We need the button that a child presses to switch on a palm-sized toy aircraft. It reaches from the outer skin down to a tactile switch on the circuit board.

Datum: the board's top face, on the switch's axis. The switch's plunger is 1.5 across, its top is at 1.6 mm, it moves 0.15 mm and takes about 1.5 N. The skin above has an arrow-shaped opening 3.6 wide. Its point lies 1.48 in front of the axis, it reaches full width 0.32 behind the axis, and it ends square 3.1 behind. The skin's inner face is at 5.5 and its outer face at about 7.1, between rims at about 7.3.

The button goes in from inside and must not fall out in a 1 m drop. No stack of tolerances may hold the switch down. 200,000 a year.

The button has to stay in the skin yet never load the switch by itself. I let it stand loose on the plunger. A flange 0.7 wider than the button all round sits under the skin, and its top is at 5.1, 0.4 below the skin's inner face. That gap absorbs the heights of board, switch and shell, and the flange still stops the button leaving.

The visible part is an arrow 3.2 wide, which leaves 0.2 to the opening on each side and cannot turn. Its top is at 7.4, about level with the rims, so it can be felt but hardly stands proud. A stem tapering from 1.6 to 1.5 reaches down to the plunger, on the switch's axis.

ABS, injection moulded, with 1 degree of draft on flange and stem. The top edge has a 0.15 chamfer for the finger.

The part in build123d (millimetres):

```python
"""Power key. A loose chevron button, drawn in the aircraft's coordinates: the board's top face lies at z = 16.2, the switch's axis at x = 0, y = -0.2, and the point faces -y."""

import math
from build123d import *

WALL, DRAFT = 1.05, 1  # ABS mouldings: the thinnest wall that fills
KEY_TIP_Y, KEY_END_Y, KEY_W, KEY_TOP = -1.4, 2.7, 3.2, 23.6
KEY_Y = -0.2
KEY_STEM_D = 1.5
KEY_FLANGE = 0.7
KEY_SEAT_Z = 21.7
KEY_FLOAT = 0.4
BOARD_Z = 15.4
BOARD_T = 0.8
BOARD_TOP = BOARD_Z + BOARD_T
SWITCH_SIZE = (3.0, 2.5, 1.2)
PLUNGER_H = 0.4


def level(z):
    return Plane.XY.offset(z)


def outline(points):
    """A face through the points, whichever way round they run."""
    turn = sum(a[0] * b[1] - a[1] * b[0] for a, b in zip(points, [*points[1:], points[0]]))
    return Face(Wire.make_polygon(points if turn > 0 else points[::-1]))


def both_sides(half):
    """A face from its half at +x."""
    return outline([*half, *[(-x, y) for x, y in reversed(half) if x]])


def posts(places, d, start, end, draft=DRAFT):
    """Upright bosses or core pins, d across at the height start and narrowing with draft to the height end."""
    length = abs(end - start)
    way = (0, 0, math.copysign(1, end - start))
    tip = d / 2 - length * math.tan(math.radians(draft))
    return [Solid.make_cone(d / 2, tip, length, Plane((x, y, start), z_dir=way)) if draft else Solid.make_cylinder(d / 2, length, Plane((x, y, start), z_dir=way)) for x, y in places]


def key_plan(z, grow):
    w = KEY_W / 2 + grow
    return level(z) * both_sides([(0, KEY_TIP_Y - 1.4 * grow), (w, KEY_TIP_Y + KEY_W / 2 - 0.4 * grow), (w, KEY_END_Y + grow)])


shoulder = KEY_SEAT_Z - KEY_FLOAT
with BuildPart() as p:
    extrude(key_plan(shoulder, 0), amount=KEY_TOP - shoulder)
    chamfer(p.edges().group_by(Axis.Z)[-1], 0.15)
    # Flange and stem
    extrude(key_plan(shoulder, KEY_FLANGE), amount=-WALL, taper=DRAFT)
    add(posts([(0, KEY_Y)], KEY_STEM_D + 0.1, shoulder - WALL, BOARD_TOP + SWITCH_SIZE[2] + PLUNGER_H))

result = p.part
```
